At the ends of a battery module, a cable lug or a fuse is bolted to a cell's pole. A monitoring board must read the voltage at that pole. Design the link between pole and board.

From the pole's axis:
- The pole is 16 mm across, stands 4 mm above the cell's lid, and has an M6 thread. The lug or fuse is clamped on top of the link, so up to 150 A passes through it (250 A for 10 s).
- The board's M3 screw is 16 mm toward the cell's middle and 12.5 mm along the row. It is driven from above, and nothing can be held below.
- The board's underside lies 1.9 mm above the pole's top.
- The next live bar begins 27.4 mm along the row; a steel strap begins 26 mm toward the middle.
- Vibration; condensation after cold stores.

2,400 a year are needed. Seen from the pole toward the cell's middle, the board's screw lies to the left on 1,800 of them and to the right on 600.

Two currents meet here. The main one only crosses the bar's thickness, from pole to lug; the board's is tiny. A 20 mm square with a 6.6 mm hole covers the whole pole. The contact ring is then 167 mm², so 150 A is 0.9 A/mm².

A 10 mm wide tab leads off one corner to the board's screw. It ends 17.5 mm along the row, 9.9 mm from the next live bar, and 21 mm toward the middle, 5 mm from the strap.

The bar is cut from 1.9 mm copper, so its top is level with the board's underside and needs no bend. The tab has a 4.2 mm hole for an M3 clinch nut. This sits underneath, 1.5 mm high in the 4 mm above the lid, so the screw goes in from above. For the 600 right-hand places the same flat bar is turned over, and its nut is pressed into the other face.

Laser cutting suits the flat outline. The edges are tumbled, and tin keeps the contact faces from oxidising in the damp.

CAD program (FreeCAD, mm):

```python
"""End bar. Lies on a pole under a lug or the module's fuse, and brings it to the tap board."""

import FreeCAD as App
import Part
from FreeCAD import Vector

G14 = 1.9
CLEAR = {3: 3.4, 4: 4.5, 5: 5.5, 6: 6.6, 8: 9, 10: 11}
CLINCH = {3: (4.2, 6.3, 1.5), 4: (5.4, 7.9, 2), 5: (6.4, 8.7, 2)}  # self-clinching nuts: hole, body, height
BAR_HALF = 10
TAP_TAB = (16, 5)
TAP_ASIDE = 12.5


def rect(x0, x1, y0, y1, r):
    plate = Part.makeBox(x1 - x0, y1 - y0, G14, Vector(x0, y0, 0))
    upright = [e for e in plate.Edges if abs(e.CenterOfMass.z - G14 / 2) < 1e-3]
    return plate.makeFillet(r, upright)


def hole(d, x, y):
    return Part.makeCylinder(d / 2, G14 + 2, Vector(x, y, -1))


def tap_tab(y):
    """A tab at -x, for the nut that the tap board is screwed to."""
    reach, half = TAP_TAB
    tab = rect(-reach - half, half, y - half, y + half, 3)
    return tab.cut(hole(CLINCH[3][0], -reach, y))


piece = rect(-BAR_HALF, BAR_HALF, -BAR_HALF, BAR_HALF, 5)
piece = piece.fuse(tap_tab(-TAP_ASIDE)).removeSplitter()
piece = piece.cut(hole(CLEAR[6], 0, 0))

result = piece
Part.show(result)
```
